- The gripping surface of a prosthetic fingertip. It wears, and is exchanged together with a rigid core inside it.
- Datum: the fixing screw's axis where it meets the fingertip's flat seat.
- The seat runs 9.6 mm toward the knuckle and 5.6 mm toward the tip. Beyond it the parting line curves out to the finger's skin, which it reaches 13 mm and 10 mm from the screw. At the screw the seat is about 11.5 mm wide, and the pad must continue the skin.
- The core's plate lies on the seat: 15 × 7.2 mm, 9.5 mm of it toward the knuckle, 1.6 mm thick, with an undercut edge and two countersunk holes.
- The thumb presses against it with up to 26 N.
- Wearers pick up coins, glasses and cutlery, from -10 to 45 °C.
- 800 a year.

Grip on smooth things calls for a soft skin that stays soft in the cold, so I use silicone of Shore A 40. Little bonds to silicone reliably, and the pad must come off with its core anyway. I therefore press it over the core in a small mould: it flows behind the undercut edge and through the two holes, and locks itself on.

The outside simply carries the fingertip's shape on, so no edge catches on cloth. At the screw about 2 mm of silicone lies over the core. That is enough to give round an object, while the plate behind spreads the thumb's 26 N.

Two ribs run across the pad near the tip, where small things are pinched. They are 2.2 mm wide, 0.45 mm high, and 7 and 8.6 mm long. They give an edge to hold a thin object by, and are low enough to leave the mould easily.

The part in build123d (millimetres):

```python
"""Finger pad."""

import math
from functools import cache
from build123d import *

FINGERS = {
    "Index": ((26.1, 11, 113), 1.3, -2, 33, 45),
    "Middle": ((5.2, 11.5, 114), -0.6, 0, 37, 49),
    "Ring": ((-15.7, 11, 112), -3, 3, 33, 45),
    "Little": ((-35.4, 8.5, 106.5), -5, 7, 27.5, 41.5),
}
DISTAL_ROOT = [(-7.5, 6.8, -7, 9.9, 6, 6, 1.56), (0, 7.4, -7, 9.6, 6, 6, 1.56), (10, 6.9, -6.8, 8.9, 5, 4.4, 1.52)]
DISTAL_TIP = [(-23, 6.35, -6.4, 7, 3.6, 3.1, 1.5), (-15, 6.25, -7.7, 5.1, 2.8, 2.7, 1.6), (-9, 6.05, -9, 3.2, 2.3, 2.4, 1.8), (-5.2, 5.6, -9.4, 1.5, 2.1, 2.2, 2),
              (-2.7, 4.6, -8.8, -0.1, 2, 2, 2), (-1, 3.05, -7.6, -1.8, 2, 2, 2), (-0.25, 1.6, -6.3, -3.2, 2, 2, 2), (0, 0.5, -5.3, -4.3, 2, 2, 2)]  # z from the tip
PAD_SCREW, PAD_TILT = (-5, -10.3), 8  # (y, z from the tip)
PAD_ROOT, PAD_TIP = [(-8.2, -24.1), (-6.2, -23.6), (-4.8, -22.5)], [(-5.6, -2.2), (-4.2, 0.3)]
PAD_FLAT = (-9.6, 5.6)  # along the seat, from the screw
PAD_RIBS, PAD_RIB_W, PAD_RIB_HEIGHT = [(-4.7, 7), (-8.5, 8.6)], 2.2, 0.45  # z from the tip, length
CORE_LONG = 9.5
CORE_SHORT = 5.5
CORE_WIDE = 7.2
CORE_THICK = 1.6
CORE_BOSS_D = 4.8
CORE_BOSS_HIGH = 4.6
CORE_LIP, CORE_HOLES, CORE_KEY = (1.1, 0.8), (4, 7), (1.6, 4, 2.5)  # the lip's width and thickness; the key's width, reach and height


def turned(point, angle):
    """A pair (y, z), turned by that angle from y toward z."""
    c, s = math.cos(math.radians(angle)), math.sin(math.radians(angle))
    return point[0] * c - point[1] * s, point[0] * s + point[1] * c


def eased(rows, count, measure):
    """Rows at even steps, on curves that pass through the given rows and never overshoot them."""
    steps = [measure(a, b) for a, b in zip(rows, rows[1:])]
    rates = [[(v - u) / h for u, v in zip(a, b)] for a, b, h in zip(rows, rows[1:], steps)]
    slopes = [rates[0], *([2 * p * q / (p + q) if p * q > 0 else 0 for p, q in zip(a, b)] for a, b in zip(rates, rates[1:])), rates[-1]]
    out = []
    for i in range(count):
        s, k = i * sum(steps) / (count - 1), 0
        while k < len(steps) - 1 and s > steps[k]:
            s, k = s - steps[k], k + 1
        t, h = s / steps[k], steps[k]
        out.append([(1 + 2 * t) * (1 - t) ** 2 * a + t * (1 - t) ** 2 * h * p + t * t * (3 - 2 * t) * b + t * t * (t - 1) * h * q
                    for a, b, p, q in zip(rows[k], rows[k + 1], slopes[k], slopes[k + 1])])
    return out


def along_z(a, b):
    return math.hypot(b[0] - a[0], max(abs(v - u) for u, v in zip(a[1:4], b[1:4])))


def oval(back, palm, bevel=None, heel=None, count=32):
    """Points round a section that fills the square from -1 to 1. back, palm: 2 an ellipse, 6 nearly square; heel: the palm's left half, if it differs; bevel takes off the back's corners."""
    points = []
    for k in range(count):
        u, v = math.sin(2 * math.pi * k / count), math.cos(2 * math.pi * k / count)
        n = back if v > 0 else heel if heel and u < 0 else palm
        size = (abs(u) ** n + abs(v) ** n) ** (1 / n)
        if bevel:
            size = (size ** 20 + (max(abs(u) + v, 0) / bevel) ** 20) ** (1 / 20)
        points.append((u / size, v / size))
    return points


def skin(sections, seam=0):
    """A smooth solid through closed curves, which start at the point numbered seam."""
    return Solid.make_loft([Wire([Edge.make_spline(points[seam:] + points[:seam], periodic=True, parameters=list(range(len(points) + 1)))]) for points in sections])


def rib(body, start, end, toward, wide, high, count=32):
    """A flat-topped rib with round ends and edges. It lies where the line from start to end, moved along toward, meets the body."""
    start, run, sunk, sections = Vector(start), Vector(end) - Vector(start), 0.2, []
    for k in range(count):
        share = (1 - math.cos(math.pi * (k + 0.5) / count)) / 2
        at, normal = body.find_intersection_points(Axis(start + run * share, toward))[0]
        full = math.sqrt(1 - max(1 - min(share, 1 - share) * run.length / (wide / 2), 0) ** 2)
        side = normal.cross(run).normalized() * (full * wide / 2)
        sections.append([at + side * u + normal * (v * (high + sunk) * math.sqrt(full) - sunk) for u, v in oval(4, 4, count=16)])
    return skin(sections, seam=8)


@cache
def distal_body(length):
    """The distal link's outside with its pad, from the mid joint to the tip."""
    rows = eased(DISTAL_ROOT + [(length + r[0], *r[1:]) for r in DISTAL_TIP], 34, along_z)
    return skin([[Vector(u * half, (back + palm + v * (back - palm)) / 2, z) for u, v in oval(*shape, count=40)] for z, half, palm, back, *shape in rows])


ON_BASE = (Align.CENTER, Align.CENTER, Align.MIN)


def facing(x, z, y=0, way=1):
    """A place whose z axis points to the back, or with way -1 to the palm."""
    return Location(Plane((x, y, z), x_dir=(1, 0, 0), z_dir=(0, way, 0)))


def block(x0, x1, y0, y1, z0, z1):
    return Solid.make_box(x1 - x0, y1 - y0, z1 - z0, Plane((x0, y0, z0)))


def pad_seat():
    """Where a finger pad's core lies, from the tip: z toward the back, y toward the knuckle."""
    return Pos(0, *PAD_SCREW) * Rot(PAD_TILT, 0, 0) * facing(0, 0)


@cache
def pad_side(reach=20):
    """All that lies on the pad's side of the line that parts it from the distal link, from the tip."""
    along = turned((0, 1), PAD_TILT)
    root, tip = ((PAD_SCREW[0] + s * along[0], PAD_SCREW[1] + s * along[1]) for s in PAD_FLAT)
    with BuildPart() as side:
        with BuildSketch(Plane.YZ):
            with BuildLine():
                Spline(*PAD_ROOT, root, tangents=((1, 0.25), along))
                Line(root, tip)
                Spline(tip, *PAD_TIP, tangents=(along, (0.6, 0.8)))
                Polyline(PAD_TIP[-1], (PAD_TIP[-1][0], reach), (-8 - reach, reach), (-8 - reach, PAD_ROOT[0][1] - reach / 3), PAD_ROOT[0])
            make_face()
        extrude(amount=reach + 4, both=True)
    return side.part


@cache
def finger_pad_outside():
    """The fingertip with the pad's ribs, from the tip."""
    length = FINGERS["Index"][4]
    body = Pos(0, 0, -length) * distal_body(length)
    with BuildPart() as tip:
        add(body)
        for z, long in PAD_RIBS:
            add(rib(body, (-long / 2, -20, z), (long / 2, -20, z), (0, 1, 0), PAD_RIB_W, PAD_RIB_HEIGHT, 14))
    return tip.part


def make_pad_core():
    """The silicone runs behind the plate's lip and fills its countersunk holes, which locks the pad on; the key keeps the core from turning."""
    (lip, lip_thick), (key, key_reach, key_high) = CORE_LIP, CORE_KEY
    with BuildPart() as core:
        for inset, top in ((lip, 0), (0, lip_thick - CORE_THICK)):
            with BuildSketch(Plane.XY.offset(top)):
                with Locations((0, (CORE_LONG - CORE_SHORT) / 2)):
                    SlotOverall(CORE_LONG + CORE_SHORT - 2 * inset, CORE_WIDE - 2 * inset, rotation=90)
            extrude(amount=-CORE_THICK - top)
        with Locations(*[(0, y) for y in CORE_HOLES]):
            CounterSinkHole(0.7, 1.2, counter_sink_angle=60)
        Cylinder(CORE_BOSS_D / 2, CORE_BOSS_HIGH, align=ON_BASE)
        chamfer(core.edges().sort_by(Axis.Z)[-1], 0.3)
        add(block(-key / 2, key / 2, -key_reach, 0, 0, key_high))
        with Locations((0, 0, CORE_BOSS_HIGH)):
            Hole(1.3, 4.2)  # M1.6 heat-set insert
    return core.part


outside = finger_pad_outside()
side = pad_side()
seat = pad_seat()

with BuildPart() as pad:
    add(seat.inverse() * outside)
    add(seat.inverse() * side, mode=Mode.INTERSECT)
    add(make_pad_core(), mode=Mode.SUBTRACT)

result = pad.part
```
